Design the last rotating piece of a robot wrist, to which users bolt their tools. Distances are measured back from the tool face.

- Tool side: ISO 9409-1-40-4-M6, with a 50 mm outside, a 25 mm centring recess, four M6 on a 40 mm circle and a 6 mm dowel on that circle.
- Drive side: a reducer's output, 44 mm in diameter, with its face 21 mm back. It has six M4 threads on a 17 mm circle and two 4 mm dowel holes 34 mm apart, in line with two of the threads.
- A 50 × 72 × 8 lip seal runs on the outside, 11.5 to 19.5 mm back. The housing ends 11 mm back.
- Torque 21 N m rated, 44 N m peak; payload 20 kg.
- The zero position must be visible beside the housing, whose mark lies 45° anticlockwise from the tool's dowel, seen from the tool.
- Quantity: 300 a year.

Tools are changed often and a seal runs on the rim, so threads and surface must last: 42CrMo4, turned from bar and blackened. Before blackening, the seal's track is plunge-ground to Ra 0.2 to 0.8 µm, because turning marks would carry grease past the lip and wear it. The outside is 49.96 mm and the length 24 mm. A 3 mm recess behind centres the flange on the reducer.

The M4 screws have to go in from the tool side. I deepen the 25 mm recess to 12 mm, so their heads sink below the tool's spigot. This leaves 9 mm of steel under them. On a 17 mm circle they are poor at carrying torque, so two 4 mm dowels do that: 44 N m over 34 mm is 1.3 kN each, or 103 MPa in shear.

The M6 threads are 11 mm deep and stay blind, so no grease escapes through them. The 9.5 mm bore and the M4 screws' holes do lead from the reducer's face to the tool side, so that joint is bedded on flange sealant. The zero mark is a 1.5 mm wide groove in the rim, only 6 mm long. It ends short of the seal's track.

The model, in CadQuery:

```python
"""Tool flange. z = 0 is its drive end, and the tool face lies at z = 24."""

import math
import cadquery as cq

LEAD_IN = 0.5
PLAY = 0.04  # comes off every pilot and spigot
PITCH = {6: 1}
CLEAR = {4: 4.5}

OUT_D, OUT_H = 44, 3
OUT_BOLTS_PCD = 17
BORE_D = 9.5
TOOL_FLANGE_L, TOOL_RECESS = 24, (25, 12)
TOOL_BOLTS_PCD, TOOL_DOWEL = 40, [(0, 20)]  # ISO 9409-1-40-4-M6
TWIST_DOWELS = [(-17, 0), (17, 0)]
TICK_ANGLE, TICK_W, TICK_L, TICK_R = 135, 1.5, 6, 25.2  # the engraved tick that meets the housing's mark

outer_r = (50 - PLAY) / 2
out_r = OUT_D / 2
bore_r = BORE_D / 2
recess_r = TOOL_RECESS[0] / 2
recess_z = TOOL_FLANGE_L - TOOL_RECESS[1]

# (radius, height), with a lead-in on each open corner
profile = [
    (outer_r - LEAD_IN, 0),
    (outer_r, LEAD_IN),
    (outer_r, TOOL_FLANGE_L - LEAD_IN),
    (outer_r - LEAD_IN, TOOL_FLANGE_L),
    (recess_r + LEAD_IN, TOOL_FLANGE_L),
    (recess_r, TOOL_FLANGE_L - LEAD_IN),
    (recess_r, recess_z),
    (bore_r + LEAD_IN, recess_z),
    (bore_r, recess_z - LEAD_IN),
    (bore_r, OUT_H + LEAD_IN),
    (bore_r + LEAD_IN, OUT_H),
    (out_r, OUT_H),
    (out_r, LEAD_IN),
    (out_r + LEAD_IN, 0),
]
flange = cq.Workplane("XZ").polyline(profile).close().revolve(360, (0, 0), (0, 1))

tool_face = cq.Workplane("XY", origin=(0, 0, TOOL_FLANGE_L))
recess_floor = cq.Workplane("XY", origin=(0, 0, recess_z))
output_face = cq.Workplane("XY", origin=(0, 0, OUT_H))

tick_angle = math.radians(TICK_ANGLE)
tick = (TICK_R * math.cos(tick_angle), TICK_R * math.sin(tick_angle))
flange = flange.copyWorkplane(tool_face).pushPoints([tick]).circle(TICK_W / 2).cutBlind(-TICK_L)

# output screw holes
flange = flange.copyWorkplane(recess_floor).polarArray(OUT_BOLTS_PCD / 2, 0, 360, 6).hole(CLEAR[4], 9)

# tool threads
flange = (
    flange.copyWorkplane(tool_face)
    .polarArray(TOOL_BOLTS_PCD / 2, 45, 360, 4)
    .hole(6, 11)
    .polarArray(TOOL_BOLTS_PCD / 2, 45, 360, 4)
    .hole(6 - PITCH[6], 11 + 2 * PITCH[6])
)

# dowel hole
flange = flange.copyWorkplane(tool_face).pushPoints(TOOL_DOWEL).hole(6, 6)

# output dowel holes
flange = flange.copyWorkplane(output_face).pushPoints(TWIST_DOWELS).circle(4 / 2).cutBlind(5.5)

result = flange
```
